Three of these screws sit in the body of each door closer and throttle the oil that controls the door's speed, so 150,000 are needed a year. Depths are from the body's face. The hole is 8 mm wide to 6.9, narrows to a 7 mm sealing bore from 7.8 to 14.2, is threaded M6 x 0.75 to 21.7, and is 5.2 mm wide to 27.7. There it meets a 4 mm hole whose edge, 28.1 mm deep, is the valve seat. A snap ring lies 1 to 1.8 mm deep and leaves 7.2 mm clear. Oil reaches 60 bar. A fitter sets the needle with a screwdriver, from shut to nearly four turns open, and it must keep its setting, stay sealed and not come out.

Fine control comes from a slow taper. The tip narrows from 4.2 to 3.84 mm over 4.5 mm, so one turn of the 0.75 mm pitch opens the gap at the 4 mm seat by only 0.03 mm.

The needle is turned and threaded from C360 brass bar, which cuts cleanly at 150,000 a year, and then slotted 1 mm wide. A groove 4.5 mm across takes a 4.5 x 1.5 O-ring. Squeezed by 17% in the 7 mm bore, it seals the needle, and its drag holds the setting.

Shut, the needle's 7.9 mm head lies 4.8 mm below the face. It meets the snap ring 3.9 turns later, with the O-ring still in its bore and about 3 mm of thread engaged. At 60 bar the oil pushes with only 230 N.

The model, in CadQuery:

```python
"""Valve needle. Along z from its slotted end."""

import cadquery as cq

VALVE_MOUTH = 8
VALVE_SEAL = 7
VALVE_THREAD = 6
NEEDLE_L, NEEDLE_HEAD_L, NEEDLE_BODY_L, NEEDLE_PLAY, NEEDLE_THREAD_Z = 25.3, 1.8, 8.7, 0.1, (10.2, 15.7)
NEEDLE_STEM, NEEDLE_TIP, NEEDLE_CONE = 4.2, 3.84, 4.5
NEEDLE_SEAL, NEEDLE_GROOVE, NEEDLE_GROOVE_AT, NEEDLE_SLOT = (4.5, 1.5), 2, 5.9, (1, 1.2)

(thread_from, thread_to), groove_to, body = NEEDLE_THREAD_Z, NEEDLE_GROOVE_AT + NEEDLE_GROOVE, VALVE_SEAL - NEEDLE_PLAY
head = VALVE_MOUTH - NEEDLE_PLAY
chamfer = 0.5

# (radius, z) points
profile = [
    (0, 0),
    (head / 2, 0),
    (head / 2, NEEDLE_HEAD_L),
    (body / 2, NEEDLE_HEAD_L),
    (body / 2, NEEDLE_GROOVE_AT),
    (NEEDLE_SEAL[0] / 2, NEEDLE_GROOVE_AT),
    (NEEDLE_SEAL[0] / 2, groove_to),
    (body / 2, groove_to),
    (body / 2, NEEDLE_BODY_L),
    (NEEDLE_SEAL[0] / 2, NEEDLE_BODY_L),
    (NEEDLE_SEAL[0] / 2, thread_from),
    (VALVE_THREAD / 2, thread_from),
    (VALVE_THREAD / 2, thread_to - chamfer),
    (VALVE_THREAD / 2 - chamfer, thread_to),
    (NEEDLE_STEM / 2, thread_to),
    (NEEDLE_STEM / 2, NEEDLE_L - NEEDLE_CONE),
    (NEEDLE_TIP / 2, NEEDLE_L),
    (0, NEEDLE_L),
]

slot = cq.Workplane("XY").box(VALVE_MOUTH, NEEDLE_SLOT[0], 2 * NEEDLE_SLOT[1])

result = (
    cq.Workplane("XZ")
    .polyline(profile)
    .close()
    .revolve(360, (0, 0, 0), (0, 1, 0))
    .cut(slot)
)
```
